Air from a robot vacuum cleaner's blower leaves through a port in the side wall, and this part fills that port. It must let the air out, keep small fingers from the duct and look like part of the wall.

The wall is 3 mm thick with an outer radius of 163.6 mm. The port is 44 mm wide and 26 mm high, open at the top, where the upper shell later closes it. Behind the wall, a groove 4.6 mm deep runs up each side of the port, from well below it. The groove widens from 1.6 mm at the port's lower edge to 2.1 mm near the top. Measured from the port's lower edge, the duct's mouth is centred at 16.4 mm, 16 mm wide and 15 mm high. It ends 1 to 3 mm behind this part and must not touch it. 50,000 a year.

The port is open at the top, so the part can slide down into place and be held by the shell, without screws. A flange behind the wall at each side, 50 mm across the pair, runs in the groove there. It thickens from about 1.5 mm at its foot to 2 mm at the top, as the grooves widen, so it enters loosely and has only about 0.1 mm of play once it is down.

The outer face follows the wall's 163.6 mm radius. ABS is enough for a part that carries no load, and the mould opens along the slots. But with one flange across the whole back, plate and flange together would be 4.5 to 5 mm thick, where 3.5 mm is the usual most for ABS, and the outer face would be likely to show sink marks. So the back has a recess 40 mm wide, over the full height, that leaves 3.1 mm. Only a strip about 2 mm wide at each side, where the flange joins the plate, keeps the full depth. The recess widens the gap to the duct by about 2 mm, to between 3 and 5 mm. The duct's designer is asked to make the duct 2 mm longer, which brings the gap back to 1 to 3 mm.

Nine slots of 2.4 x 17 mm at 4.2 mm pitch give about 360 mm² of opening, against 16 x 15 = 240 mm² in the duct. The slots are too narrow for a finger. Only about four of them face the duct directly, and the others take what spreads in the small gap. The slots also end 1.4 mm below the top of the duct's mouth, so only about 130 mm² is open straight in front of it. The pressure lost there has to be tested.

CAD program (FreeCAD, mm):

```python
"""Exhaust grille, where it stands in the product: z is up from the floor and is the wall's axis, +x points out through the port, and the port's lower edge is at z = 34."""

import math
import FreeCAD as App
import Part
from FreeCAD import Vector

DRAFT = 0.6  # degrees, on moulded walls
LEAN = math.tan(math.radians(DRAFT))
wall = 3
body_r = 163.6
seam_z = 60
side_port_w = 44
side_port_z = 34
recess_w = 40  # in the back: it leaves the plate 3.1 thick, against sink marks


def oblong(w, h, x, z, r):
    """A rectangle with rounded corners, centred on the y = 0 line at height z."""
    a, b = w / 2 - r, h / 2 - r
    centres = [(x + a, b), (x - a, b), (x - a, -b), (x + a, -b)]
    arcs = [
        Part.makeCircle(r, Vector(cx, cy, z), Vector(0, 0, 1), 90 * i, 90 * i + 90)
        for i, (cx, cy) in enumerate(centres)
    ]
    edges = []
    for arc, following in zip(arcs, arcs[1:] + arcs[:1]):
        start = arc.valueAt(arc.LastParameter)
        end = following.valueAt(following.FirstParameter)
        edges += [arc, Part.makeLine(start, end)]
    return Part.Wire(edges)


def block(x0, x1, y0, y1, z0, z1):
    return Part.makeBox(x1 - x0, y1 - y0, z1 - z0, Vector(x0, y0, z0))


def turned(profile):
    """A profile of (r, z) revolved about the z axis, through the half on the +x side."""
    points = [Vector(0, -r, z) for r, z in profile]
    face = Part.Face(Part.makePolygon(points + points[:1]))
    return face.revolve(Vector(0, 0, 0), Vector(0, 0, 1), 180)


def side_port(t=0):
    """The port in the side wall, about the x axis, less t at each side."""
    x, top = body_r - 15, seam_z + 1
    low = side_port_w / 2 - t
    high = low + LEAN * (top - side_port_z)
    points = [
        Vector(x, -low, side_port_z),
        Vector(x, low, side_port_z),
        Vector(x, high, top),
        Vector(x, -high, top),
    ]
    return Part.Face(Part.makePolygon(points + points[:1])).extrude(Vector(30, 0, 0))


def port_plate():
    """A piece of side wall that fills the port, with a tapered flange at each side that slides down into the groove behind the wall; the upper shell keeps it there."""
    r0, r1 = body_r - wall - 0.1, body_r
    lean = LEAN * (seam_z - side_port_z)
    ring = turned([(r0 - lean, side_port_z), (r1 - lean, side_port_z), (r1, seam_z - 0.07), (r0, seam_z)])
    foot, r = side_port_z - 2, body_r - wall
    lean = LEAN * (seam_z - foot)
    wedge = turned([(r - 1.75, foot), (r - lean, foot), (r, seam_z - 0.07), (r - 1.75 - lean, seam_z)])
    recess = block(150, 170, -recess_w / 2, recess_w / 2, 0, 70)
    flange = wedge.cut(recess).common(block(150, 170, -side_port_w / 2 - 3, side_port_w / 2 + 3, 0, 70))
    return ring.common(side_port(0.1)).fuse(flange).removeSplitter()


def slot(x):
    """A slot that widens outwards by 1 degree at each side."""
    z0, z1 = 159, 165
    d = math.tan(math.radians(1)) * (z1 - z0)
    return Part.makeLoft([oblong(2.4, 17, x, z0, 1), oblong(2.4 + 2 * d, 17 + 2 * d, x, z1, 1 + d)], True, True)


port_mid_z = (side_port_z + seam_z) / 2

# x of the slot's sketch runs along y, its y along z, and its z along x
at = App.Placement(Vector(0, 0, port_mid_z + 1), App.Rotation(Vector(1, 1, 1), 120))
grille = port_plate()
grille = grille.cut([slot(4.2 * k).transformed(at.toMatrix()) for k in range(-4, 5)])

result = grille.removeSplitter()
Part.show(result)
```
